Sixteen SC simplex adapters have to stand in a row on a fibre tray, so that plugs go in from both sides, parallel to the tray. Each takes a panel opening of 13.1 x 9.5 mm, either way up, and has a flange 22 mm long on its longer axis. Crews push plugs in with up to 20 N, one at a time.

The datum is the tray's top face, at the middle of the row. Two 2.8 mm pilot holes lie at ±68.9 mm, 7.5 mm behind the panel's front face. Tray wall and lid leave 86 mm to each side and 40 mm of height. It stays dry, at -40 to +60 °C, and we make 50,000 a year.

Width decides the layout. Lying flat, sixteen openings of 13.1 mm take 210 mm, and there is 172. On edge, at 10.6 mm pitch, they take 170 mm, with webs of 1.1 mm between the seats. The panel is 24 mm high, enough for the 22 mm flange.

It is an L in PC-ABS, injection moulded: a 2 mm panel on a 2 mm foot, 13 mm deep. Five gussets, 1.3 mm thick, stand between groups of four seats and at the ends. They carry the push of a plug down to the foot, where the panel alone would lean.

The seats run across the mould's draw, so one slide forms all sixteen. They start 5.4 mm above the tray. That leaves room for the heads of the two thread-forming screws, which sit directly under adapters and reach about 4.9 mm.

CAD program (FreeCAD, mm):

```python
"""Adapter holder. Panel with sixteen SC seats; origin under its face."""

import math

import FreeCAD as App
import Part
from FreeCAD import Vector

RIB_DRAFT = 0.6
DROPS = 16
CLEAR_D = 3.9
TRAY_T = 2
SC_SEAT, SC_PITCH = (9.5, 13.1), 10.6  # SC simplex adapter to IEC 61754-4, on edge
HOLDER_W = 171.5
HOLDER_H = 24
HOLDER_FOOT = 13
HOLDER_HOLES = [(s * 6.5 * SC_PITCH, 7.5) for s in (-1, 1)]


def drafted_block(width, depth, height, draft, x, y):
    """Block standing on z = 0, centred on (x, y), all four sides drafted inwards."""
    inset = height * math.tan(math.radians(draft))
    w, d = width / 2, depth / 2
    block = Part.makeWedge(
        -w, 0, -d, -d + inset, -w + inset, w, height, d, d - inset, w - inset
    )
    # the wedge narrows along Y; stand it up
    block.rotate(Vector(0, 0, 0), Vector(1, 0, 0), 90)
    block.translate(Vector(x, y, 0))
    return block


ribs = [
    drafted_block(1.3, 2 * HOLDER_FOOT, HOLDER_H, 0.5, i * 4 * SC_PITCH, 0)
    for i in range(-2, 3)
]
# gussets
outline = [(1, 1), (HOLDER_FOOT - 1, 1), (2.5, HOLDER_H - 2), (1, HOLDER_H - 2), (1, 1)]
profile = Part.Face(
    Part.makePolygon([Vector(-HOLDER_W, y, z) for y, z in outline])
).extrude(Vector(2 * HOLDER_W, 0, 0))
foot = drafted_block(HOLDER_W, HOLDER_FOOT, TRAY_T, RIB_DRAFT, 0, HOLDER_FOOT / 2)
panel = drafted_block(HOLDER_W, TRAY_T, HOLDER_H, RIB_DRAFT, 0, TRAY_T / 2)
seats = [
    Part.makeBox(
        SC_SEAT[0],
        3,
        SC_SEAT[1],
        Vector(
            (i - (DROPS - 1) / 2) * SC_PITCH - SC_SEAT[0] / 2,
            1 - 3 / 2,
            HOLDER_H / 2 - SC_SEAT[1] / 2,
        ),
    )
    for i in range(DROPS)
]
holes = [Part.makeCylinder(CLEAR_D / 2, TRAY_T, Vector(x, y, 0)) for x, y in HOLDER_HOLES]

holder = foot.fuse([panel] + [rib.common(profile) for rib in ribs])
holder = holder.cut(seats + holes).removeSplitter()

result = holder
Part.show(result)
```
